A round wall under the mower's deck keeps clippings in the path of the blades until they are fine. It is closed from two equal pieces, and this is one of them: 400 a year.

Datum: the rotor's axis, at the deck's underside. Blade tips sweep a radius of 450 mm, with their upper faces 80 mm below the deck. A shredding bar of 390 mm radius turns between 49 and 55 mm below it. Grass has to enter freely under the wall. The deck's side skirts stand 467 mm from the axis. The pieces meet on the line square to the direction of travel. Four flat lugs hold the wall up; they join its inner face at the top edge, 23 degrees from that line.

Wet, acid grass packs against it, and stones strike it at up to 95 m/s.

Grit and stones would soon strip paint here, and wet clippings would rust what lay beneath, so the wall is stainless 304. It starts as a laser-cut strip of 2.28 mm sheet, about 1,449 mm long, rolled to a half circle.

The inner radius is 460 mm: 10 mm clear of the blade tips. The outside then lies at 462.3 mm, almost 5 mm inside the skirts.

The height is 55 mm. That reaches down to the underside of the shredding bar, so what the bar throws outward meets the wall. It ends about 25 mm above the blade tips, which leaves the way in for standing grass.

I leave the strip plain, without holes or folds. The lugs and the two seams are welded, so the wall itself has no bolt heads for grass to hang on. Whether 2.28 mm stops every stone is for the thrown-object test.

The part in CadQuery (millimetres):

```python
"""Ring half."""

import cadquery as cq

LINER = 2.28
RING_R = 460
RING_H = 55


def half_section(*points):
    """Radius and height of a turned piece, to be revolved about z."""
    return cq.Workplane("XZ").polyline(points).close()


def make_ring_half():
    return half_section(
        (RING_R, 0), (RING_R + LINER, 0), (RING_R + LINER, -RING_H), (RING_R, -RING_H)
    ).revolve(180, (0, 0, 0), (0, 1, 0))


result = make_ring_half()
```
